- Joins the two leg-turning servos of a small walking robot to its torso.
- Datum: midway between the servo axes, on the plane of the cases' top faces; y to the rear, z up.
- Servos hang below, axes at x = ±29.5, y = 0. M2 threads 10.25 either side of each axis, at y = 10 and 33. A pad 14 wide and 1.5 high lies at y = 11 to 28. An 8 mm shaft end turns flush in the face at the axis.
- Front wall: rear face at y = -10.5. Four M2 screws enter from the front at x = ±12 and ±34, z = 6.5.
- The rear wall's flat foot lies on top from y = 22 to 37 and shares the servos' rear screws.
- Six leads with 8.3 x 2.5 plugs pass up between the servos and must not chafe.
- Load: 2 N m about x through either servo, at every step.
- 1,000 a year; no money for dies.

The 2 N m reaches the plate through screw rows 23 mm apart: 87 N a row, 43 N a screw. Sheet carries that, and without dies it is laser cut and folded from 5052-H32.

Thickness follows the servo pads. At 1.5 mm, pads let into 14.6 mm wide windows end flush with the top, so the rear wall's foot lies flat over them.

The front edge folds up 10 mm to meet the front wall. M2 would find fewer than four threads in 1.5 mm, so the flange takes four pressed-in nuts in 3.6 mm holes. Low lips, 5.5 mm high, stiffen the side edges.

Six holes lie too near the bends to be cut in the flat. Each needs 3 mm, two thicknesses, from its edge to the bend; the two outer front servo holes have 0.65 mm and the four nut holes 1.7 mm, so folding would draw them oval. They are left out of the laser-cut blank and drilled after folding, to 2.2 and 3.6 mm, before the nuts are pressed in. A drill jig pinned in the other servo holes places them, since an M2 screw has only 0.1 mm to spare all round in a 2.2 mm hole.

Over each shaft end is a 9 mm hole, 0.5 mm clear all round, so the turning steel never rubs. The leads pass a 22 x 13 mm oval at y = 8, between the two cases, sized for a bought rubber grommet.

CAD program (CadQuery, mm):

```python
"""Pelvis plate. The yaw servos hang under it. The plane of their cases' top faces, the brief's z = 0, is z = 59 here."""

import cadquery as cq

T = 1.5
M2_CLEAR = 2.2
M2_NUT = 3.6  # the self-clinching nuts' holes
GAP = 0.3
FACE = 15
PAD_FROM, PAD_TO, PAD_W = 11, 28, 14
CASE_ROWS = (10, 33)
CASE_SIDE = 10.25
HORN = 18.5
SHAFT, SHAFT_PLAY = 8, 0.5  # without an idler horn the shaft ends flush in the case's back, and a sheet that lies there clears it all round
NOTCH = PAD_W / 2 + GAP
CASE_HOLES = [(a, s * CASE_SIDE) for a in CASE_ROWS for s in (1, -1)]
HIP_X = 29.5
YOKE_TOP = 25.5
YAW_Z = YOKE_TOP + HORN
PELVIS = YAW_Z + FACE
PELVIS_X, PELVIS_LIP, PELVIS_REAR = 44.5, 5.5, 37
SHOULDER_Y = 5.75
MOUNT_HALF = 16.25
FRONT_WALL, REAR_WALL = SHOULDER_Y - MOUNT_HALF, SHOULDER_Y + MOUNT_HALF
TRAY_SCREWS = [(x, 65.5) for x in (-34, -12, 12, 34)]
LEAD_HOLE = (22, 13)
WAIST_HOLE_Y = 8


def top():
    return cq.Workplane("XY", origin=(0, 0, PELVIS))


flat, front_flat = PELVIS_X - 2 * T, FRONT_WALL + 2 * T
right = [(flat, front_flat), (flat, REAR_WALL), (flat + 1, REAR_WALL + 2), (flat + 1, PELVIS_REAR)]
left = [(-x, y) for x, y in reversed(right)]
web = top().polyline(right + left).close().extrude(T).edges("|Z and >Y").fillet(2)

# the side lips, bent up from the web
bend, tip = PELVIS + 2 * T, PELVIS + PELVIS_LIP
lips = (
    cq.Workplane("XZ", origin=(0, -4, 0))
    .moveTo(-PELVIS_X, tip)
    .lineTo(-PELVIS_X, bend)
    .tangentArcPoint((-flat, PELVIS), relative=False)
    .lineTo(flat, PELVIS)
    .tangentArcPoint((PELVIS_X, bend), relative=False)
    .lineTo(PELVIS_X, tip)
    .lineTo(PELVIS_X - T, tip)
    .lineTo(PELVIS_X - T, bend)
    .tangentArcPoint((flat, PELVIS + T), relative=False)
    .lineTo(-flat, PELVIS + T)
    .tangentArcPoint((-PELVIS_X + T, bend), relative=False)
    .lineTo(-PELVIS_X + T, tip)
    .close()
    .extrude(-23)
)

# the front wall
wall = (
    cq.Workplane("YZ")
    .moveTo(FRONT_WALL, PELVIS + 10)
    .lineTo(FRONT_WALL, bend)
    .tangentArcPoint((front_flat, PELVIS), relative=False)
    .lineTo(0, PELVIS)
    .lineTo(0, PELVIS + T)
    .lineTo(front_flat, PELVIS + T)
    .tangentArcPoint((FRONT_WALL + T, bend), relative=False)
    .lineTo(FRONT_WALL + T, PELVIS + 10)
    .close()
    .extrude(flat, both=True)
)

tray_holes = cq.Workplane("XZ").pushPoints(TRAY_SCREWS).circle(M2_NUT / 2).extrude(20)  # not in the blank: drilled after folding
lead_hole = top().center(0, WAIST_HOLE_Y).slot2D(*LEAD_HOLE).extrude(T)  # the arms' leads
hips = (HIP_X, -HIP_X)
pads = (
    top()
    .pushPoints([(x, (PAD_FROM + PAD_TO) / 2) for x in hips])
    .rect(2 * NOTCH, PAD_TO - PAD_FROM + 2 * GAP)
    .extrude(T)
    .edges("|Z")
    .fillet(0.5)
)
shaft_holes = top().pushPoints([(x, 0) for x in hips]).circle(SHAFT / 2 + SHAFT_PLAY).extrude(T)  # the yaw shaft's end turns here
case_holes = (
    top()
    .pushPoints([(x + b, a) for x in hips for a, b in CASE_HOLES])
    .circle(M2_CLEAR / 2)
    .extrude(T)
)  # the outer front one, beside the lip, is not in the blank: drilled after folding

result = (
    web.union(lips)
    .union(wall)
    .cut(tray_holes)
    .cut(lead_hole)
    .cut(pads)
    .cut(shaft_holes)
    .cut(case_holes)
)
```
